- An air bearing that guides a measuring bridge sideways along a hard-anodised aluminium rail.
- Datum: pad centre on the rail's flank. The flank's normal points outward and 14° downward. The granite's top lies 15.5 mm below the datum, and its side 1.1 mm outward.
- Behind it, a wall 10 mm from the flank carries an M8 screw on the normal, with a ball end of 4 mm radius; it sets the pad's position, and the pad must tilt on it.
- A loose M3 shoulder screw, 13 mm along the rail toward the carrier's near end, keeps the pad captive.
- The carrier ends 32 mm from the datum along the rail.
- Air at 0.5 MPa arrives at the other end through an M4 nipple. A ruby orifice, 1.5 mm across and 0.5 thick, meters it.
- Load 230 N at rest, 50 to 410 N at peak thrust, on a film of 3 to 10 µm.
- If air fails, the pad rubs on the rail.
- 300 a year.

The pad is 60 x 25 x 9 mm. Its 1,500 mm² at 0.5 MPa would make 750 N, but the orifice takes part of the pressure and the rest falls away toward the edges. The pad is reckoned to bear 450 N on the thinnest film, 3 µm, so it uses 51% of that at rest and 91% at peak. The length stays 2 mm inside the carrier's end. The width is limited because the pad leans: its lower back edge stays 1.2 mm above the granite's level. Here that edge hangs 4.6 mm past the stone's side, but the sprung pad on the rail's other flank has the same size and stands over the stone. The thickness leaves 1 mm to the wall.

A 90° cone in the back seats the ball, so the face can follow the rail. Air enters at one end through a 3.3 mm gallery and reaches the orifice's seat in the middle of the face. A cross and a ring of V-grooves, 0.06 mm deep, spread it; being so shallow, they hold little air that could make the pad hammer.

Phosphor bronze laps to a flat face and slides on hard anodising without seizing if the air fails. The pad is milled from flat bar.

The model, in OpenSCAD:

```openscad
// Flank pad.

$fn = 96;

PAD_T = 9;
PAD_CORNER = 3;
FLANK_PAD = [60, 25];
JET_D = 0.8;
PAD_PORT = 4;
GALLERY_D = 3.3;
GALLERY_Z = 3.3;
SEAT_DEPTH = 3.5;
ORIFICE_SEAT = [1.55, 0.55];
GROOVE = 0.06;      // depth of the 90 degree grooves
GROOVE_RING = 0.7;  // the ring's share of the pad's width
KEEPER_AT = [-13, 0];
KEEPER_D = 3;
KEEPER_PITCH = 0.5;
eps = 0.01;

length = FLANK_PAD[0];
width = FLANK_PAD[1];
r = length / 2;

// The ring of grooves from the pad's middle, along and across.
along = (length - (1 - GROOVE_RING) * width) / 2;
across = GROOVE_RING * width / 2;

module oblong(size, r) {
    offset(r = r) square([size[0] - 2 * r, size[1] - 2 * r], center = true);
}

// A hole from the origin up along z. A blind one ends in the drill's point.
module drill(d, depth, blind = false) {
    rotate_extrude()
        polygon(concat(
            [[0, -eps], [d / 2, -eps], [d / 2, depth]],
            [[0, depth + (blind ? 0.3 * d : 0)]]
        ));
}

// A blind thread, with 3.5 pitches of core hole under it.
module tap(d, depth, pitch) {
    drill(d, depth);
    drill(d - pitch, depth + 3.5 * pitch, blind = true);
}

module vee(at) {
    polygon([[at - 2 * GROOVE, -GROOVE], [at + 2 * GROOVE, -GROOVE], [at, GROOVE]]);
}

// A cross and a ring of grooves.
module grooves() {
    for (k = [-1, 0, 1]) {
        rotate([90, 0, 90])
            linear_extrude(2 * along, center = true) vee(k * across);
        rotate([90, 0, 0])
            linear_extrude(2 * across, center = true) vee(k * along);
    }
}

// The lapped face lies on z = 0. Air comes in at the +x end, passes the orifice,
// and spreads through a cross and a ring of grooves. The back has a cone for the ball.
difference() {
    linear_extrude(PAD_T) oblong(FLANK_PAD, PAD_CORNER);

    // cone for the ball
    translate([0, 0, PAD_T - SEAT_DEPTH])
        cylinder(r1 = 0, r2 = SEAT_DEPTH + eps, h = SEAT_DEPTH + eps);

    // air port and gallery
    translate([r, 0, GALLERY_Z]) rotate([0, -90, 0]) {
        drill(PAD_PORT, 4);
        drill(GALLERY_D, r + 1, blind = true);
    }

    // jet and orifice seat
    drill(JET_D, GALLERY_Z);
    drill(ORIFICE_SEAT[0], ORIFICE_SEAT[1]);

    // keeper's thread
    translate([KEEPER_AT[0], KEEPER_AT[1], PAD_T]) rotate([180, 0, 0])
        tap(KEEPER_D, 4.5, KEEPER_PITCH);

    grooves();
}
```
